- Clamps the outer ring of a motor's front ball bearing into its flange, so that the shaft stays put under axial load.
- Datum: the bearing's rear face, on the shaft's axis.
- Bearing: 62 mm outside. Its ring stands up to 0.2 mm proud of the aluminium hub round it.
- Hub: four M3 tapped holes on a 73 mm circle, 90° apart. Two 3 mm dowels on the same circle, each midway between two holes and opposite each other, stand 1.8 mm above the datum.
- A 37 mm shaft collar turns inside.
- Behind it, cast resin begins 3.5 mm from the datum at a radius of 42.5 mm, and comes nearer farther out.
- Rearward push: 196 N running, 686 N while couplings are fitted.
- 20,000 a year.

The ring stands proud of the hub, so a flat plate screwed down over it bears on the bearing first and holds it in both directions, hot or cold.

The plate is a ring, 54 mm in the bore and 84 mm outside. It overlaps the bearing's outer ring by 4 mm, stays 8.5 mm clear of the turning collar, and ends just inside the radius where the resin comes closer.

At 2.66 mm thick it leaves over 0.8 mm to the resin. Ordinary screw heads would not fit there, so the four holes are countersunk to 6.8 mm. In the worst push each screw carries 686 / 4 = 172 N. Two 3.1 mm holes drop over the dowels and place the plate before the screws go in.

DC01 is enough for this. The ring is blanked in a compound die, the holes are drilled and countersunk in a jig, and zinc plating covers it all.

The model, in OpenSCAD:

```openscad
// Bearing keeper.

$fn = 96;

CLEAR = 3.4;  // M3
TIE_ANGLE = 60;
KEEPER_D = 84;
KEEPER_BORE = 54;
KEEPER_T = 2.66;
KEEPER_PCD = 73;
KEEPER_SINK_D = 6.8;
KEEPER_DOWEL_HOLE_D = 3.1;

eps = 0.01;

module ring_of(pcd, count, start = 0) {
    for (k = [0 : count - 1])
        rotate([0, 0, start + 360 * k / count])
            translate([pcd / 2, 0, 0])
                children();
}

module tube(outside, bore, length) {
    linear_extrude(height = length)
        difference() {
            circle(d = outside, $fn = 288);
            circle(d = bore, $fn = 288);
        }
}

// Through hole with a 90 degree countersink at the top face
module countersunk_hole(d, sink_d, length) {
    rotate_extrude()
        polygon([
            [0, -eps],
            [d / 2, -eps],
            [d / 2, length - (sink_d - d) / 2],
            [sink_d / 2 + eps, length + eps],
            [0, length + eps]
        ]);
}

difference() {
    tube(KEEPER_D, KEEPER_BORE, KEEPER_T);
    ring_of(KEEPER_PCD, 4, TIE_ANGLE)
        countersunk_hole(CLEAR, KEEPER_SINK_D, KEEPER_T);
    ring_of(KEEPER_PCD, 2, TIE_ANGLE + 45)
        translate([0, 0, -eps])
            cylinder(h = KEEPER_T + 2 * eps, d = KEEPER_DOWEL_HOLE_D);
}
```
